Two opposite pins on a lifting plate stop a robot joint's motor by standing in the way of a four-toothed ratchet; with two in each of six joints, 12,000 are needed a year. The plate is 1.2 mm thick with 4.5 mm holes on a 38 mm circle, and from its underside the ratchet lies between 5.2 and 7.1 mm when released, with 30.4 mm root and 40.6 mm tip diameters; the plate rises 2.5 mm to catch. Below, it rests on a sheet with a 45 mm central opening, and a slipping clutch limits the torque on the pair to 2.6 Nm, in a dry, closed housing.

At 12,000 a year a small stepped pin is headed from wire, with almost no waste. A tooth strikes its side, so 16MnCr5 is case-hardened above the plate. The shank stays soft enough to rivet.

- The top stands 4.6 mm above the plate's underside. Released, it clears the ratchet by 0.6 mm. Raised by 2.5 mm, it is flush with the ratchet's upper face and covers the whole tooth.
- The top is ground to a square edge, because a rounded one would let a tooth push the pin down.
- The body is 6 mm across. It clears the ratchet's root by 0.8 mm and overlaps the teeth by 4.3 mm.
- The shoulder over the 4.5 mm shank sits on the plate, and a 6.3 mm riveted head, 0.6 mm thick, holds it from below. The head just passes inside the 45 mm opening.
- Each pin takes 2.6 / (2 × 0.019) = 68 N. At 2.45 mm above the plate that bends the shank with about 19 MPa.

The part in build123d (millimetres):

```python
"""Catch pin."""

from math import hypot
from build123d import *

SHEET_T = 1
SLIDER_T = 1.2
CATCH_D = 6
CATCH_SHANK = 4.5
CATCH_GAP = 0.6
RIVET_SPREAD = 1.4
RIVET_HEAD = 0.6
RATCHET_Z = 6.2


def chamfered(profile):
    """The corners (r, z) of a closed half section, in which (r, z, c) has a chamfer c."""
    corners = []
    for k, (r, z, *cut) in enumerate(profile):
        for near in (profile[k - 1], profile[(k + 1) % len(profile)]) if cut else ():
            share = cut[0] / hypot(near[0] - r, near[1] - z)
            corners.append((r + (near[0] - r) * share, z + (near[1] - z) * share))
        corners += [] if cut else [(r, z)]
    return corners


def half_section(profile, rounds=()):
    """A sketch to revolve about z; rounds gives (corner's number, radius)."""
    with BuildSketch(Plane.XZ) as section:
        with BuildLine():
            Polyline(chamfered(profile), close=True)
        make_face()
        for corner, radius in rounds:
            fillet(section.vertices().sort_by_distance(profile[corner][:2])[0], radius)
    return section.sketch


def rivet_end(d, riveted):
    """The end of a shank that passes a plate whose underside is at z = 0: its head, or the stub that this is spread from."""
    head, stub = RIVET_SPREAD * d / 2, RIVET_HEAD * RIVET_SPREAD ** 2
    return [(0, -RIVET_HEAD), (head, -RIVET_HEAD), (head, 0), (d / 2, 0)] if riveted else [(0, -stub), (d / 2, -stub, 0.2)]


def catch_pin_profile(riveted=True, stock=0):
    """Two opposite pins share the torque. Their tops are ground to a square edge, so that a tooth can't cam them out; caught, they cover its whole thickness."""
    top = RATCHET_Z - CATCH_GAP - SHEET_T + stock
    return [*rivet_end(CATCH_SHANK, riveted), (CATCH_SHANK / 2, SLIDER_T), (CATCH_D / 2, SLIDER_T), (CATCH_D / 2, top), (0, top)]


profile = catch_pin_profile()

with BuildPart() as part:
    revolve(half_section(profile), Axis.Z)

result = part.part
```
